Under a wafer saw's blade, up to 4 l/min of water and slurry must be caught and led away from the drives below. Sizes count forward from the chamber's rear wall, sideways from the middle, and up from the pan's underside.
- The wall closes the rear. The front lies at 398 mm against a console, and the rim at 153 mm. Four M4 screws through the front hold the console's top, 131 mm up: 360 and 120 left, 20 and 380 right. Sheet rims 1.5 mm thick lie on both sides, flush with the front.
- The chuck's drive, 194 x 140 mm, comes up through the floor at 178 mm. Its centre travels from 200 left to 215 right. A coaming 250 x 620 mm will stand round the opening.
- Bellows run from the pan's ends to a cover that reaches 115 mm either side of the chuck's centre. They fold to 80 mm at least. Six M4 studs go through each end of the pan: 27, 128, 228 and 329 forward at 60 mm up, and 27 and 329 forward at 12 mm up.
- Side panels leave 830 mm of width.
- Drain elbow, 38 mm outside, 35 inside: 365 forward, 363 right. Float switch M8: 373 forward, 290 right.
- 100 a year.

The width is nearly fixed from two sides. The panels allow 830 mm, and the right-hand bellows needs 80 mm when the chuck is fully right. At 828 mm outside, it has 412.5 − 215 − 115 = 82.5 mm.

The pan is laser-cut from 1.5 mm stainless 304 and folded up on three sides, with its corners welded tight. That needs no press tool at 100 a year, and stainless stands the slurry. The rear edge stays plain for the wall to be welded on. The front is 153 mm high and the sides 151.5, so the rims finish flush.

The floor's opening is 240 x 610 mm. It clears the chuck's drive by 23 mm on either side and by 20 mm at the right end of travel. It is 5 mm smaller all round than the coaming, which therefore stands on the floor.

The drain hole is 35 mm, the same as the elbow's bore, so there is no step to hold silt. The floor is flat and keeps a film of water, so it has to be rinsed.

The part in build123d (millimetres):

```python
"""Drain pan.

Its origin lies on its underside, midway between rear and front: 199 mm forward of the chamber's rear wall.
x runs forward, y to the right and z up. PAN_AT is the origin's place in the machine.
"""

import itertools
import math
from build123d import *

X, Y, Z = Vector(1, 0, 0), Vector(0, 1, 0), Vector(0, 0, 1)
CUT = Mode.SUBTRACT
LEFT, RIGHT = SIDES = (-1, 1)


def axes(origin, x, z):
    return Location(Plane(origin, x_dir=x, z_dir=z))


def facing(way, spots):
    return [axes(spot, Y if abs(way.X) > 0.5 else X, way) for spot in spots]


def grid(*values):
    return list(itertools.product(*(v if isinstance(v, (tuple, list)) else (v,) for v in values)))


def pair(half, middle=0):
    return middle - half, middle + half


def within(homes, places):
    return [home * place for home in (homes if isinstance(homes, list) else [homes]) for place in places]


CLEAR = {3: 3.4, 4: 4.5, 5: 5.5, 6: 6.6, 8: 9, 10: 11, 12: 13.5}
COUNTERBORE = {3: 6.5, 4: 8, 5: 10, 6: 11, 8: 15}
HALF = 430
WALL = 660
PAN_FRONT = 1058
PAN_FLOOR = 727
RIM = 880
SHEET = 1.5
CORNER_GAP = 0.2
POST = 30
STAND_OFF = 18  # from the panels' faces to the frame
FRAME_Y = HALF - STAND_OFF
POST_IN = FRAME_Y - POST
CHUCK_X = 838
BELLOWS_Z = (731, 800)
BELLOWS_STUDS = facing(-Y, grid((-151, -50, 50, 151), 0, 56) + grid(pair(151), 0, 8))
PAN_HALF = 414
WELL_HALF = 125
WELL_LONG = 620
PAN_IN = PAN_HALF - SHEET
PAN_AT = Pos((WALL + PAN_FRONT) / 2, 0, PAN_FLOOR)
PAN_FLANGES_AT = [axes((CHUCK_X, s * PAN_IN, BELLOWS_Z[0]), X * -s, Z) for s in SIDES]
PAN_NUT_SEATS = within(within(PAN_FLANGES_AT, BELLOWS_STUDS), [Pos(0, 0, SHEET)])
DRAIN_D = 38
DRAIN_FALL = 3
OUTLET_X = 1025
DRAIN_AT = Pos(-78, POST_IN - DRAIN_D / 2, 620) * Rot(0, -DRAIN_FALL, 0)
OUTLET_AT = Pos(OUTLET_X, DRAIN_AT.position.Y, PAN_FLOOR)
FLOAT_AT = Pos(1033, 290, PAN_FLOOR + SHEET)
DESK_SEATS = facing(-X, grid(PAN_FRONT - SHEET, (-360, -120, 20, 380), 858))


def seen_from(home):
    """Features inside this are given in the machine's frame, for a piece whose origin lies at home."""
    return Locations(home.inverse())


def outline(corners):
    """A closed sketch through corners (u, v) or (u, v, radius); a negative radius is a chamfer of that size."""
    spots, turns, edges = [Vector(*corner[:2]) for corner in corners], [], []
    for k, (spot, corner) in enumerate(zip(spots, corners)):
        if len(corner) == 2:
            turns.append([spot])
            continue
        back, on = (spots[k - 1] - spot).normalized(), (spots[(k + 1) % len(spots)] - spot).normalized()
        radius, half = corner[2], math.radians(back.get_angle(on)) / 2
        run = radius / math.tan(half)
        crown = spot + (back + on).normalized() * (radius / math.sin(half) - radius)
        turns.append([spot + back * run, crown, spot + on * run] if radius > 0 else [spot - back * radius, spot - on * radius])
    for k, turn in enumerate(turns):
        if (turns[k - 1][-1] - turn[0]).length > 1e-6:
            edges.append(Edge.make_line(turns[k - 1][-1], turn[0]))
        if len(turn) > 1:
            edges.append(Edge.make_three_point_arc(*turn) if len(turn) == 3 else Edge.make_line(*turn))
    return Face(Wire(edges))


def oblong(us, vs, radius=0):
    corners = (us[0], vs[0]), (us[1], vs[0]), (us[1], vs[1]), (us[0], vs[1])
    return outline([(*corner, radius) if radius else corner for corner in corners])


def folded(path, thick):
    """The section of a folded sheet that lies left of path. A third number is an inside radius other than one thickness."""
    spots = [Vector(*corner[:2]) for corner in path]
    lefts = [Z.cross(b - a).normalized() for a, b in zip(spots, spots[1:])]
    near, far = [], []
    for spot, corner, before, after in zip(spots, path, lefts[:1] + lefts, lefts + lefts[-1:]):
        other = spot + (before + after) * (thick / (1 + before.dot(after)))
        inside, turn = corner[2] if len(corner) > 2 else thick, before.cross(after).Z
        near.append((spot.X, spot.Y, inside + thick * (turn > 0)) if before is not after else (spot.X, spot.Y))
        far.append((other.X, other.Y, inside + thick * (turn < 0)) if before is not after else (other.X, other.Y))
    return outline(near + far[::-1])


def prism(axis, span, sketch, mode=Mode.ADD):
    """A sketch extruded along an axis. Its u and v are y, z along X; x, z along Y; x, y along Z."""
    plane = Plane.YZ if axis is X else Plane.XZ if axis is Y else Plane.XY
    add(extrude(Pos(axis * min(span)) * (plane * sketch), abs(span[1] - span[0]), dir=axis, mode=Mode.PRIVATE), mode=mode)


def block(xs, ys, zs, mode=Mode.ADD):
    with Locations((sum(xs) / 2, sum(ys) / 2, sum(zs) / 2)):
        Box(*(abs(b - a) for a, b in (xs, ys, zs)), mode=mode)


def turned(profile, axis=Z, mode=Mode.ADD):
    """A profile of (radius, place along the axis), revolved."""
    body = revolve(Plane.XZ * outline(profile), Axis.Z, mode=Mode.PRIVATE)
    add(body if axis is Z else axes((0, 0, 0), Y, X) * body, mode=mode)


def barrel(d, span, bore=0, axis=Z, mode=Mode.ADD):
    turned([(bore / 2, span[0]), (d / 2, span[0]), (d / 2, span[1]), (bore / 2, span[1])], axis, mode)


def pegs(places, d, span, mode=Mode.ADD):
    with Locations(*places):
        barrel(d, span, mode=mode)


def drill(seats, d, depth):
    pegs(seats, d, (-depth, 0), CUT)


def clear(seats, thread, depth, sunk=0):
    """Clearance holes, counterbored if the heads lie sunk below the face."""
    drill(seats, CLEAR[thread], depth)
    if sunk:
        pegs(seats, COUNTERBORE[thread], (0, sunk), CUT)


def tray(long, wide, flanges, thick=SHEET):
    """A sheet on z = 0 with flanges folded up at its -x, +x, -y and +y edges; 0 leaves an edge plain. Flanges meet corner to corner, over a relief."""
    bend = 2 * thick
    xs, ys = ([s * (size / 2 - bend * bool(high)) for s, high in zip(SIDES, highs)] for size, highs in ((long, flanges[:2]), (wide, flanges[2:])))
    block(xs, ys, (0, thick))
    for axis, span, size, highs, beside in ((Y, ys, long, flanges[:2], flanges[2:]), (X, xs, wide, flanges[2:], flanges[:2])):
        closed = [end + s * (thick - CORNER_GAP) * bool(high) for s, end, high in zip(SIDES, span, beside)]
        for s, high in zip(SIDES, highs):
            if high:
                prism(axis, span, folded([(s * (size / 2 - bend), 0), (s * size / 2, 0), (s * size / 2, high)][::s], thick))
                prism(axis, closed, oblong(sorted((s * size / 2, s * (size / 2 - thick))), (bend, high)))


deep = RIM - PAN_FLOOR
with BuildPart() as pan:
    tray(PAN_FRONT - WALL, 2 * PAN_HALF, (0, deep, deep - SHEET, deep - SHEET))
    with seen_from(PAN_AT):
        prism(Z, pair(SHEET, PAN_FLOOR), oblong(pair(WELL_HALF - 5, CHUCK_X), pair(WELL_LONG / 2 - 5), 5), CUT)
        pegs([OUTLET_AT], DRAIN_D - 2 * SHEET, (0, SHEET), CUT)
        clear(PAN_NUT_SEATS + DESK_SEATS, 4, SHEET)
        clear([FLOAT_AT], 8, SHEET)

result = pan.part
```
